We need 120 insulating rings a year, two stacked in each furnace lid, to fill a ring-shaped pocket between the hot plug and the cold flange. Measured from the pocket's floor, its outer wall is 895 mm inside and its inner wall 825 mm outside, and at 112.5 mm the next layer of insulation lies across the top; from 126.5 mm up, the inner wall carries a dish of Ø836 mm, which is already welded in when the rings are lowered from above. The floor reaches 580 °C, the inner wall grows 4.2 mm in radius, the pocket holds air at no pressure, nothing rests on the rings, and the lid's other insulation is cut from 50 mm board.

These rings only have to insulate, but they must get past the dish first. That sets the bore: 836.4 mm passes the Ø836 dish with 0.2 mm all round. A ring that fitted the 825 mm inner wall closely could not be lowered in.

The bore also leaves 5.7 mm round the cold inner wall. Hot, the wall takes 4.2 mm of that and doesn't press on the ring.

Outside, 894.6 mm gives 0.2 mm all round in the pocket.

I use ceramic fibre board, which stands 580 °C and yields a little where steel moves against it; brick would be heavier and could crack. Each ring is routed from the same 50 mm board as the rest of the lid's insulation, so the lid needs no second thickness. Two of them fill 100 of the pocket's 112.5 mm. They lie loose, since nothing pulls or presses on them.

The part in FreeCAD (millimetres):

```python
"""Plug packing."""

import FreeCAD as App
import Part
from FreeCAD import Vector

RETORT_IN, RETORT_T = 410, 8
RETORT_R = RETORT_IN + RETORT_T
NECK_IN = 460
LAYER_T = 50
FIBRE_PLAY = 0.2
PLUG_GAP, PLUG_T = 10, 2.5  # the pocket's outer wall, floor and inner wall are one thin fold, which gives as the dish grows
PLUG_R = NECK_IN - PLUG_GAP
outer = PLUG_R - PLUG_T - FIBRE_PLAY
inner = RETORT_R + FIBRE_PLAY
height = LAYER_T

piece = Part.makeCylinder(outer, height).cut(Part.makeCylinder(inner, height))

result = piece
Part.show(result)
```
